- Four lines carry a small robot claw by this piece, which also holds its battery.
- Datum: middle of the underside, z up.
- Lines: 0.4 mm thick, arriving from above at the corners of a 54 mm square. Each ends in a 4 mm bead below. They slant outward by changing angles and pull up to 11 N each.
- Claw body: four printed pillars, 5.5 mm across, on a 44 mm square. Their tops are at z = 1, each with a 1.7 mm pilot hole 9 mm deep. Over the 62 mm diagonal their spacing can be 0.34 mm out.
- Battery: 48 x 17 x 12 mm, long side along x, hung below on 1.5 mm hook-and-loop tape. It must come out for charging with the claw assembled; its leads leave toward -x.
- One a year, indoors.

The lines fix four corner points and the pillars four more just inside them, so the shape is a plate with ears. It is a PETG print, made on its top face so that the bead seats and the battery tray open upward.

- The plate is 52 mm square and 3 mm thick. An 8 mm ear at each corner reaches the line's point.
- Under each ear a boss makes 5 mm of depth. The bead sits in a 4.4 mm seat below a 1.5 mm lip, and the line passes a 2 mm hole with a countersunk mouth, so that it doesn't bend over a sharp edge.
- The pillar seats are 6.2 mm wide and the screw holes 2.8 mm. That leaves 0.7 mm of room for the pillars and 0.6 mm for 2.2 mm screws, above the 0.34 mm scatter, so all four go in at once.
- Between a pillar's seat and a bead's seat 7.07 - 3.1 - 2.2 = 1.8 mm of wall remains.
- The tray's walls are 3 mm deep. Its +x end is open, and the pack slides out there.

The part in CadQuery (millimetres):

```python
"""Roof."""

import math
import cadquery as cq

PILLAR_PITCH = 44
PILLAR_SUNK = 1
ROOF, ROOF_T = 52, 3
PILLAR_SEAT, ROOF_CLEAR = 6.2, 2.8  # wide enough for all four printed pillars and their screws to go in at once
TIE_PITCH, EAR_D, EAR_T = 54, 8, 5
TIE_HOLE, TIE_MOUTH, TIE_LIP = 2, 3, 1.5
BEAD_SEAT = 4.4
BATTERY, TRAY_WALL, TRAY_H, TRAY_PLAY = (48, 17, 12), 1.2, 3, 0.6  # 2S 300 mAh pack with its protection board

roof = (
    cq.Workplane("XY")
    .rect(ROOF, ROOF)
    .extrude(ROOF_T)
    .polarArray(TIE_PITCH / math.sqrt(2), 45, 360, 4)
    .circle(EAR_D / 2)
    .extrude(ROOF_T)
)
roof = (
    roof.edges("|Z")
    .filter(lambda e: math.isclose(max(abs(e.Center().x), abs(e.Center().y)), ROOF / 2, abs_tol=1e-4))
    .fillet(EAR_D)
)
roof = (
    roof.copyWorkplane(cq.Workplane("XY", origin=(0, 0, ROOF_T)))
    .rarray(TIE_PITCH, TIE_PITCH, 2, 2)
    .circle(EAR_D / 2 - 0.5)
    .extrude(-EAR_T)
    .rarray(TIE_PITCH, TIE_PITCH, 2, 2)
    .cskHole(TIE_HOLE, TIE_MOUTH, 90, depth=ROOF_T)
    # seats of the beads
    .copyWorkplane(cq.Workplane("YX", origin=(0, 0, ROOF_T - EAR_T)))
    .rarray(TIE_PITCH, TIE_PITCH, 2, 2)
    .cboreHole(TIE_HOLE, BEAD_SEAT, EAR_T - TIE_LIP)
    # seats of the pillars
    .copyWorkplane(cq.Workplane("YX"))
    .rarray(PILLAR_PITCH, PILLAR_PITCH, 2, 2)
    .cboreHole(ROOF_CLEAR, PILLAR_SEAT, PILLAR_SUNK)
)

# battery tray, open toward +x, where the pack slides out
tray_length = BATTERY[0] + TRAY_PLAY + 2 * TRAY_WALL
tray = (
    cq.Workplane("XY")
    .rect(tray_length, BATTERY[1] + TRAY_PLAY + 2 * TRAY_WALL)
    .extrude(-TRAY_H)
    .cut(
        cq.Workplane("XY")
        .center(TRAY_WALL, 0)
        .rect(tray_length, BATTERY[1] + TRAY_PLAY)
        .extrude(-TRAY_H)
    )
)

result = roof.union(tray)
```
